Needed: the part between a drone's motor and the upright end of its nylon arm. Heights are from the motor's underside, angles from the direction in which the arm points outward.

- Motor base: 31 mm across, four M3 threads on a 25 mm circle at 45, 135, 225 and 315°. The threads are 3 mm deep, with the windings 0.4 mm beyond.
- The shaft ends 1.2 mm below the base; its circlip, 6 mm across, stands 0.3 mm below it.
- Three leads leave 10.5 mm from the axis at 180°, through a grommet for an 8.5 mm hole.
- The motor's bell, 44.5 mm across, spins 2.5 mm above the datum.
- Arm: a rim 40.4 mm across at -1.5 mm, with a bore 36.2 mm wide and 8 mm deep. Countersunk M2.5 holes come in from the side at -6 mm, at 0, 100 and 260°.
- 30 N of thrust upward, 0.65 N m of torque, about 25 W of heat from the motor.
- Rain; -40 to +45 °C; 300 a year.

The motor's heat could soften a plastic seat under the screws, so this is 6061, turned from bar and then drilled. Its shape is a shallow cup, upside down.

- **Floor:** 3 mm thick. An M3 x 6 screw from below then fills the motor's 3 mm of thread and stops short of the windings. A recess 9 mm across and 2 mm deep clears the shaft and its circlip.
- **Flange:** 40 mm across, resting on the arm's rim. Outside a 34 mm flat it slopes down by 1 mm, so that water runs outward.
- **Skirt:** 36 mm across and 7.5 mm deep, a close fit in the arm's bore. Its 31 mm inside just clears the motor screws' heads, and leaves a 2.5 mm wall for three M2.5 threads.

Torque at the skirt is 0.65 / 0.018 = 36 N. With 30 N of thrust that makes 47 N, or 16 N on each screw. The three threads are unevenly spaced, so the seat goes in only with its lead hole toward the arm.

CAD program (CadQuery, mm):

```python
"""Motor seat."""

import math
import cadquery as cq

M3_CLEAR = 3.2
CHAMFER = 0.5
POD_Z = 19
POD_BORE = 36.2
SEAT_D, SEAT_TOP_D, SEAT_FLANGE, SEAT_SKIRT, SEAT_BORE, SEAT_FLOOR = 40, 34, 1.5, 7.5, 31, 3
SEAT_Z, SEAT_RIM, SEAT_SKIRT_D = POD_Z + SEAT_FLANGE, 0.5, POD_BORE - 0.2
SEAT_SCREW_ANGLES = (0, 100, 260)
SEAT_SCREW_Z = 14.5
LEAD_X = -10.5
LEAD_HOLE = 8.5
SHAFT_RECESS = 9
SHAFT_RECESS_DEPTH = 2
MOTOR_PCD = 25
MOTOR_SCREW_ANGLES = (45, 135, 225, 315)


def polar(radius, angle):
    return radius * math.cos(math.radians(angle)), radius * math.sin(math.radians(angle))


skirt, foot = SEAT_SKIRT_D / 2, -SEAT_FLANGE - SEAT_SKIRT
seat = (
    cq.Workplane("XZ")
    .polyline([(0, 0), (SEAT_TOP_D / 2, 0), (SEAT_D / 2, SEAT_RIM - SEAT_FLANGE), (SEAT_D / 2, -SEAT_FLANGE), (skirt, -SEAT_FLANGE), (skirt, foot + CHAMFER),
               (skirt - CHAMFER, foot), (SEAT_BORE / 2, foot), (SEAT_BORE / 2, -SEAT_FLOOR), (0, -SEAT_FLOOR)])
    .close()
    .revolve(360, (0, 0, 0), (0, 1, 0))
)
seat = seat.cut(cq.Workplane("XY").circle(SHAFT_RECESS / 2).extrude(-SHAFT_RECESS_DEPTH))
seat = seat.cut(
    cq.Workplane("XY")
    .pushPoints([polar(MOTOR_PCD / 2, angle) for angle in MOTOR_SCREW_ANGLES])
    .circle(M3_CLEAR / 2)
    .extrude(-SEAT_FLOOR)
)
seat = seat.cut(cq.Workplane("XY").center(LEAD_X, 0).circle(LEAD_HOLE / 2).extrude(-SEAT_FLOOR))
for angle in SEAT_SCREW_ANGLES:
    seat = seat.cut(
        cq.Workplane("YZ", origin=(0, 0, SEAT_SCREW_Z - SEAT_Z))
        .circle(1.25)
        .extrude(SEAT_D)
        .rotate((0, 0, 0), (0, 0, 1), angle)
    )

result = seat
```
